Please design the first link of a display hand's middle finger. It joins the knuckle to the fingertip inside a glove, so that a bend sensor can be worked by hand.

Take the knuckle pin as datum. The next pin lies 36 mm further on, turned about 12° from the first. Both are slotted spring pins, 3 × 14 mm and 3.5 across when free, and must hold the finger by friction wherever it is set.
- Knuckle: the palm has a fork with a 7 mm slot. Travel 0 to 40°. The pin lies 6 mm under the finger's back.
- Next joint: the fingertip has a tongue 6 wide with an end radius of 3.5. Travel 0 to 50°. The pin lies 5.5 mm under the back.
- The glove's finger is 18.3 × 19.8 mm inside at the knuckle and 17.8 × 17.8 at the next joint.

A press of 20 N on the fingertip loads the knuckle pin with 310 N. Ten a year.

A small solid with a tongue, a fork and a finger's outline would need several set-ups on a mill. Sintered PA12 gives it in one step, and is tough enough to grip a spring pin.

The tongue is 6 mm wide, leaving 0.5 mm on each side in the palm's slot, with a radius of 3.5 round the pin. Beside the hole it keeps 4 × 6 = 24 mm², so 310 N makes 13 MPa. The far end is a fork with a 7 mm slot for the fingertip's tongue.

The shoulders do the stopping, so no separate stops are needed. Their back halves lie square and meet when the finger is straight. The front halves slope by half the travel, 20° at the knuckle and 25° at the next joint; the neighbour has the other half.

Both holes are printed at 2.9 mm and drilled out, because a sintered hole is too rough and uneven for a steady friction fit. The outside follows the glove's finger.

CAD program (build123d, mm):

```python
"""Middle link. The link beyond hinge k of a digit: 0 has a tongue and a fork, 1 is the fingertip.

The origin is that of the whole display arm: Z runs up from its foot, Y toward the palm side. The middle of the knuckle pin lies at about X 18.4, Y 10.0, Z 310.9.
"""

import functools
import math
from build123d import *

LEAN = 10  # the hand leans with the taper of the forearm
ARM = [
    (0, -1, -2, 64, 60, 2.1, 0),  # rim of the foot
    (6, -1, -2, 59, 53, 2.1, 0),
    (14, -1, -2, 50, 43, 2.1, 0),
    (24, -1, -2, 45, 39, 2.1, 0),
    (35, -1.5, -2, 42, 37, 2.1, 0),
    (50, -2, -3, 41, 35.5, 2.1, 0),
    (72, -2, -4, 40.5, 33.5, 2.1, 2),
    (100, -2, -5, 37, 31.5, 2.2, 6),
    (127, -2, -6, 34, 28.8, 2.3, LEAN),
    (153, -2, -4, 31.5, 24.5, 2.3, LEAN),
    (168, -2, -3, 29, 21.5, 2.3, LEAN),
    (181, -1.5, -2.5, 28.5, 21, 2.3, LEAN),
    (192, -1, -2, 30, 21, 2.4, LEAN),
    (204, 1.5, 0, 33.5, 20, 2.4, LEAN),
    (222, 4, 2, 37.5, 19, 2.4, LEAN),
    (241, 5, 4, 37.5, 18, 2.5, LEAN),
    (263, 6, 6.5, 37.5, 16.5, 2.7, LEAN),
    (281, 8, 9, 37.5, 14.5, 3, LEAN),
    (293, 9, 11, 38.5, 13, 3.2, LEAN),
    (302, 10, 13, 39, 12, 3.4, LEAN),
]
DIGITS = {
    "little": [(301, -21, 16, 8.5, 10), (318, -23.5, 19.5, 8.5, 9), (337, -25.5, 25, 8, 9), (354, -27.5, 31, 8, 8.5), (360, -28, 34, 8, 8)],
    "ring": [(302, -2.5, 12.5, 9.5, 11), (321, -3, 17, 10, 11), (344, -3, 25, 10, 10), (366, -4.5, 33, 8.5, 8.5), (383, -7, 40, 7, 7)],
    "middle": [(302, 17.5, 12, 10, 11), (319, 19.5, 16, 9.5, 10), (341, 22, 24.5, 9.5, 9.5), (361, 25, 34.5, 9.5, 9.5), (379, 27.5, 43.5, 8.5, 8), (389.5, 29, 50.5, 7.5, 6.5)],
    "index": [(302, 38, 13.5, 10, 11), (319, 42.5, 20.5, 9.5, 10), (338, 46.5, 33, 9.5, 9), (357, 49, 46, 8.5, 7.5), (369, 49.5, 55, 7.5, 6.5)],
    "thumb": [(196, 12, 1, 10, 11), (214, 21.5, 7, 14, 18), (232, 31, 13, 16, 22), (251, 42, 18, 15.5, 20), (268, 53.5, 26, 12.5, 14), (282, 60, 31, 11, 11),
              (294, 62.5, 34, 10.5, 10), (307, 65, 37.5, 8.5, 7.5), (318, 67, 40.5, 6.5, 5), (325.5, 68, 42.5, 6, 4.5)],
}
FINGERS = ("little", "ring", "middle", "index")
THUMB_ACROSS = (0.6, 0.8, 0)
FULL, DOME, SEAM = 2.4, 9, 0.25  # fullness of a digit, length of its round tip, height of its seams
VALLEY = 24
CLOTH = 0.6
HINGES = {"middle": (310, 343), "index": (310, 339), "thumb": (276, 295)}  # heights of knuckle and middle joint
CURL = (40, 50)  # their ranges, together the 90 degrees that a bend sensor is read over
PIN_DEEP = (6, 5.5)  # the pins under the digit's back
BARREL_R, TONGUE_W, HINGE_PLAY = 3.5, 6, 0.5
PIN_HOLE = 2.9  # as printed; it is drilled out to the pin's size


def between(rows, z):
    """The row at z, on curves that pass through the given rows and never overshoot them."""
    k = min(max(sum(r[0] <= z for r in rows) - 1, 0), len(rows) - 2)
    rate = lambda j: [(v - u) / (rows[j + 1][0] - rows[j][0]) for u, v in zip(rows[j], rows[j + 1])]
    slope = lambda j: [2 * p * q / (p + q) if p * q > 0 else 0 for p, q in zip(rate(max(j - 1, 0)), rate(min(j, len(rows) - 2)))]
    h = rows[k + 1][0] - rows[k][0]
    t = (z - rows[k][0]) / h
    if not 0 <= t <= 1:
        return [u + (v - u) * t for u, v in zip(rows[k], rows[k + 1])]
    return [(1 + 2 * t) * (1 - t) ** 2 * u + t * (1 - t) ** 2 * h * p + t * t * (3 - 2 * t) * v + t * t * (t - 1) * h * q
            for u, v, p, q in zip(rows[k], rows[k + 1], slope(k), slope(k + 1))]


def steps(first, last, count):
    return [first + (last - first) * k / count for k in range(count + 1)]


def ease(t):
    t = min(max(t, 0), 1)
    return t * t * (3 - 2 * t)


def oval(a, b, full, angle):
    """A point of an oval of half sizes a and b; full is 2 for an ellipse, more for a squarer one."""
    c, s = math.cos(math.radians(angle)), math.sin(math.radians(angle))
    r = (abs(c) ** full + abs(s) ** full) ** (-1 / full)
    return Vector(a * r * c, b * r * s)


def arm_plane(z):
    _, x, y, _, _, _, lean = between(ARM, z)
    return Plane(Pos(x, y, z) * Rot(-lean, 0, 0))


KNUCKLES = arm_plane(ARM[-1][0])


def spine(name, z):
    return Vector(*between(DIGITS[name], z)[1:3], z)


def digit_plane(name, z):
    """Across a digit at height z: X runs across it, Y to its palm side, Z to its tip. A finger starts in the plane of the knuckles."""
    origin, way = spine(name, z), (spine(name, z + 8) - spine(name, z - 8)).normalized()
    if name in FINGERS:
        base = spine(name, DIGITS[name][0][0])
        near = 1 - ease((z - base.Z) / VALLEY)
        origin -= KNUCKLES.z_dir * KNUCKLES.to_local_coords(base).Z * near
        way = (way + (KNUCKLES.z_dir - way) * near).normalized()
    across = Vector(THUMB_ACROSS if name == "thumb" else (1, 0, 0))
    return Plane(origin, across - way * across.dot(way), way)


@functools.cache
def digit_skin(name, inset=0):
    """A digit's outside, or what lies inset under it: a back panel, two gussets and a palm panel, with a seam between each two."""
    rows = DIGITS[name]
    base, dome, tip = rows[0][0], rows[-1][0] - DOME, rows[-1][0] - inset
    stations = [(z, 1) for z in steps(base, dome, round((dome - base) / 3.5))]
    stations += [(dome + (tip - dome) * math.sin(math.radians(t)), math.cos(math.radians(t))) for t in (18, 36, 52, 67, 80)]
    sections = []
    for z, size in stations:
        a, b = (v - inset for v in between(rows, z)[3:])
        free = ease((z - base) / VALLEY * 2)
        plane, ridge = digit_plane(name, z).offset(-inset * (1 - free)), 0 if inset else SEAM * free
        point = lambda t, out: plane.from_local_coords(oval((a + out) * size, (b + out) * size, FULL, t) - Vector(0, 0.4 * b * (1 - size)))
        sections.append(Wire([Edge.make_spline([point(t + 15 * k, ridge * (k in (0, 6))) for k in range(7)], parameters=list(range(7))) for t in range(45, 360, 90)]))
    return Solid.make_loft(sections)


def pin_plane(name, k):
    """Across a digit at hinge k, with its origin PIN_DEEP under the back."""
    plane, b = digit_plane(name, HINGES[name][k]), between(DIGITS[name], HINGES[name][k])[4]
    return Plane(plane.origin - plane.y_dir * (b - CLOTH - PIN_DEEP[k]), plane.x_dir, plane.z_dir)


def hinge_plane(name, k):
    """Hinge k of a digit turns about X. The knuckles of index and middle finger lie on one line."""
    plane = pin_plane(name, k)
    if name == "thumb" or k:
        return plane
    line = (pin_plane("index", 0).origin - pin_plane("middle", 0).origin).normalized()
    return Plane(plane.origin, line, plane.z_dir - line * plane.z_dir.dot(line))


def hinge_cut(name, k, tongue):
    """What is cut from a digit to leave the tongue or the fork of hinge k. Their backs meet when it is straight, their fronts when it is curled."""
    plane, far = hinge_plane(name, k), 150
    side, way = Plane(plane.origin, plane.y_dir, plane.x_dir), -1 if tongue else 1
    slope = -way * math.tan(math.radians(CURL[k] / 2))
    with BuildPart() as cut:
        with BuildSketch(side):
            Polygon((0, 0), (far, far * slope), (far, way * far), (-far, way * far), (-far, 0), align=None)
            Circle(BARREL_R + HINGE_PLAY)
        extrude(amount=far, both=True)
        if tongue:
            with BuildSketch(side):
                Circle(BARREL_R + HINGE_PLAY)
                Polygon((0, 0), (far, far * slope), (far, -far), (-far, -far), (-far, 0), align=None, mode=Mode.SUBTRACT)
                Circle(BARREL_R)
            extrude(amount=TONGUE_W / 2, both=True, mode=Mode.SUBTRACT)
        else:
            with BuildSketch(side.offset(TONGUE_W / 2 + HINGE_PLAY), side.offset(-far)):
                Circle(BARREL_R + HINGE_PLAY)
                Polygon((0, 0), (far, far * slope), (far, far), (-far, far), (-far, 0), align=None, mode=Mode.SUBTRACT)
                Circle(BARREL_R)
            extrude(amount=far - TONGUE_W / 2 - HINGE_PLAY, dir=side.z_dir, mode=Mode.SUBTRACT)
        with BuildSketch(side):
            Circle(PIN_HOLE / 2)
        extrude(amount=far, both=True)
    return cut.part


name = "middle"
k = 0

cuts = [hinge_cut(name, k, tongue=True)] + ([] if k else [hinge_cut(name, 1, tongue=False)])
with BuildPart() as phalanx:
    add(digit_skin(name, CLOTH))
    for cut in cuts:
        add(cut, mode=Mode.SUBTRACT)

result = phalanx.part
```
